Three shaft ends in a drone's gearbox each need a bearing housing that spans the frame. One design should serve all three.

- Bearing: 6 x 13 x 5 mm, on the middle of the span. Shaft parts hold it from its open side only; the housing stops it on the other.
- Frame sides: inner faces 60 mm apart. Each has two M3 clearance holes, 4.5 mm either side of the shaft axis, and in two of the three places a reamed 2 mm dowel hole between them; in the third they are short slots, which set a gear's backlash. All lie 4 mm behind the bearing's open face.
- In one place a guide plate is screwed flat to the front, 9 mm ahead of the shaft axis, by two M3 screws 12 mm either side of it, also 4 mm behind the bearing's open face.
- Room along the shaft: 10 mm.
- Load: up to 290 N across the shaft, at 11,700 rpm.
- 180 a year.

With one design for three places, every block carries all the holes, and a few stay unused. That is cheaper than a second part number.

It is a 60 x 18 x 8 mm bar of 6061-T6, milled and bored from plate. The bearing seat is 5 mm deep and 0.01 mm under the ring's size for a press fit, with a 0.3 mm lead-in. Behind it a 3 mm lip, bored 11 mm, stops the outer ring and leaves the inner one free. The 18 mm width puts the front face 9 mm from the axis, where the guide plate needs it, and leaves 2.5 mm of wall beside the bearing.

The M3 threads in the ends are 7.5 mm deep and lie at half thickness, with 2.5 mm of metal on either side. Between them is a 2 mm dowel hole. In two of the places a dowel there fixes the shaft, so that the screws only clamp; in the third the hole stays empty and the block can slide. Threads and dowel holes are made in a jig.

The part in build123d (millimetres):

```python
"""Countershaft block."""

from functools import cache
from build123d import *

PITCH = {2.5: 0.45, 3: 0.5, 4: 0.7, 5: 0.8, 6: 1}  # ISO coarse threads
LEAD_IN = 0.3
PRESS = 0.01  # a bearing's seat is this much smaller than its ring
SHAFT_BEARING = (6, 13, 5)
DOWEL, DOWEL_HOLE = (2, 6), 5  # ISO 2338: diameter and length; depth of its hole
FRAME_IN = 30  # inner face of each frame side
COUNTER_T, COUNTER_W, COUNTER_SCREW = 8, 18, 4.5
GUIDE_SCREW_X = 12
X, Y, Z = Vector(1, 0, 0), Vector(0, 1, 0), Vector(0, 0, 1)
STANDING = (Align.CENTER, Align.CENTER, Align.MIN)


def at(point, z=Z, x=None):
    return Location(Plane(Vector(point), x_dir=x, z_dir=z))


def drill(d, depth, way, *points):
    with Locations(*[at(p, way) for p in points]):
        Cylinder(d / 2, depth, align=STANDING, mode=Mode.SUBTRACT)


def tap(d, depth, way, *points):
    """A blind thread, its core drilled two pitches deeper."""
    drill(d, depth, way, *points)
    drill(d - PITCH[d], depth + 2 * PITCH[d], way, *points)


def seat(d, depth, way, point):
    """A bore with a lead-in."""
    drill(d, depth, way, point)
    with Locations(at(point, way)):
        Cone(d / 2 + LEAD_IN, d / 2, LEAD_IN, align=STANDING, mode=Mode.SUBTRACT)


def frame_taps(z, *ys):
    """M3 threads in both ends of a piece that spans the frame."""
    for side in (-1, 1):
        tap(3, 7.5, X * -side, *[(side * FRAME_IN, y, z) for y in ys])


def frame_dowels(z, y=0):
    """A reamed hole in both ends of a piece that spans the frame."""
    for side in (-1, 1):
        drill(DOWEL[0], DOWEL_HOLE, X * -side, (side * FRAME_IN, y, z))


@cache
def make_countershaft_block():
    """Two carry the countershaft, a third the end of the motor's shaft. The shaft lies along z; the bearing's open face is z = COUNTER_T, the front faces -y."""
    _, outside, width = SHAFT_BEARING
    with BuildPart() as part:
        with BuildSketch():
            RectangleRounded(2 * FRAME_IN, COUNTER_W, 1.5)
        extrude(amount=COUNTER_T)
        seat(outside - PRESS, width, -Z, (0, 0, COUNTER_T))
        drill(outside - 2, COUNTER_T, Z, (0, 0, 0))
        frame_taps(COUNTER_T / 2, -COUNTER_SCREW, COUNTER_SCREW)
        frame_dowels(COUNTER_T / 2)
        tap(3, 6.5, Y, *[(s * GUIDE_SCREW_X, -COUNTER_W / 2, COUNTER_T / 2) for s in (-1, 1)])
    return part.part


result = make_countershaft_block()
```
